On a small tugger's body, each steel side panel meets a thinner nose panel in an upright butt seam. Something behind the seam has to pull the nose panel into line before it is welded, and hold it there.

- Side panel 2.5 mm thick, nose panel 2 mm; their inner faces must end up flush.
- The nose panel has 4.5 mm holes for M4 screws, 25 mm past the seam, at 58 and 120 mm over the floor. The screws go in from outside, and nobody can reach a nut behind.
- A cable rises inside, 41 mm past the seam; stay clear of it.
- The joint carries no running load, only the force that straightens a slightly bowed panel.
- It is coated together with the body.
- Two per side, 800 a year.

A flat strip across the seam does this: its outer face is the reference for both panels, so their inner faces come flush whatever their thickness. I cut it from 3 mm S235, which welds to the side panel and gives an M4 screw about four turns of thread, enough to draw in thin sheet.

The strip is 54 × 18 mm. The tapped hole sits 9 mm from one end and 45 mm from the other. With the hole 25 mm past the seam, 20 mm of the long end lies behind the side panel for welding, and the short end stops 34 mm past the seam, 7 mm before the cable. One tab per screw keeps the piece small and lets each be set on its own. The corners have a 2 mm radius. Laser cutting and one tapped hole are all the work.

The model, in build123d:

```python
"""Seam tab. Welded inside the side panel; its screw draws the nose panel into line.

The origin is the middle of the tapped hole on the outer face; +x points to the nose, +z out of the body, and the seam is at x = -25.
"""

from build123d import *

SIDE_T = 3
DOWN = (0, 0, -1)
ON = (Align.CENTER, Align.CENTER, Align.MIN)


def outline(*corners):
    """A sketch through corners (u, v); a third number rounds that corner."""
    with BuildSketch() as sketch:
        Polygon(*[corner[:2] for corner in corners], align=None)
        for u, v, *radius in corners:
            if radius:
                fillet(sketch.vertices().sort_by_distance((u, v, 0))[0], radius[0])
    return sketch.sketch


def holes(mouths, way, d, depth, sink=0):
    """Holes from each mouth along way, countersunk at 90 degrees to the diameter sink."""
    with Locations(*[Plane(mouth, z_dir=way) for mouth in mouths]):
        Cylinder(d / 2, depth, align=ON, mode=Mode.SUBTRACT)
        if sink:
            Cone(sink / 2, d / 2, (sink - d) / 2, align=ON, mode=Mode.SUBTRACT)


with BuildPart() as tab:
    extrude(outline((-45, -9, 2), (9, -9, 2), (9, 9, 2), (-45, 9, 2)), SIDE_T, dir=DOWN)
    holes([(0, 0)], DOWN, 4, SIDE_T)

result = tab.part
```
